Between the two clamp plates of a folding propeller, a spacer must hold a gap of 10 mm, enough for an 8 mm blade root and two 1 mm washers. It goes round a 15 mm pilot, which already centres the plates, and four M4 screws on a 26 mm circle squeeze it. The blades pivot 34 mm from the shaft's axis and their roots are 28 mm wide with a round end; the spacer has to stop them somewhere beyond 90° of fold, without touching them in flight. It works outdoors in spray, on six propellers a drone, or 60,000 a year.

The height is settled at 10 mm, so the real choice is the rim. A blade's round end comes within 34 − 14 = 20 mm of the axis. A rim of 36 mm diameter leaves it 2 mm. The folded blade's flank meets the rim when 34 × sin(angle) equals 18 + 14, at about 110°, comfortably past 90°.

Die casting in A380 makes the part complete with its holes, so it needs no machining, only tumbling and paint. Casting needs draft, and the holes must still clear at their narrow ends. The bore tapers from 16 to 15.3 mm and so never touches the 15 mm pilot, which would fight the plates for centring. The screw holes taper from 5 to 4.3 mm.

There are eight holes for four screws, so the spacer fits at any eighth of a turn.

CAD program (build123d, mm):

```python
"""Hub spacer."""

import math
from build123d import *

DRAFT = 1
PROP_PCD = 26
PILOT_D = 15
BLADE_T = 8
WASHER_T = 1
SPACER_D = 36
SPACER_T = BLADE_T + 2 * WASHER_T
CUT = Mode.SUBTRACT


def pegs(places, d, z0, z1, angle=DRAFT, on=Plane.XY):
    """Round bosses or core pins, d across at z0 and narrowing toward z1."""
    tip = d / 2 - abs(z1 - z0) * math.tan(math.radians(angle))
    planes = [Plane((x, y, z0), x_dir=(0.6, 0.8, 0), z_dir=(0, 0, z1 - z0)) for x, y in places]
    return [on.location * (Solid.make_cone(d / 2, tip, abs(z1 - z0), plane) if angle else Solid.make_cylinder(d / 2, abs(z1 - z0), plane)) for plane in planes]


def rod(d, z0, z1, on=Plane.XY, at=(0, 0), angle=0):
    return pegs([at], d, z0, z1, angle, on)[0]


def circle_of(d, count, start=0):
    turns = [math.radians(start + 360 * k / count) for k in range(count)]
    return [(d / 2 * math.cos(turn), d / 2 * math.sin(turn)) for turn in turns]


with BuildPart() as spacer:  # its rim stops the folded blades
    add(rod(SPACER_D, 0, SPACER_T, angle=DRAFT))
    add(pegs([(0, 0)], PILOT_D + 1, 0, SPACER_T, 2) + pegs(circle_of(PROP_PCD, 8), 5, 0, SPACER_T, 2), mode=CUT)

result = spacer.part
```
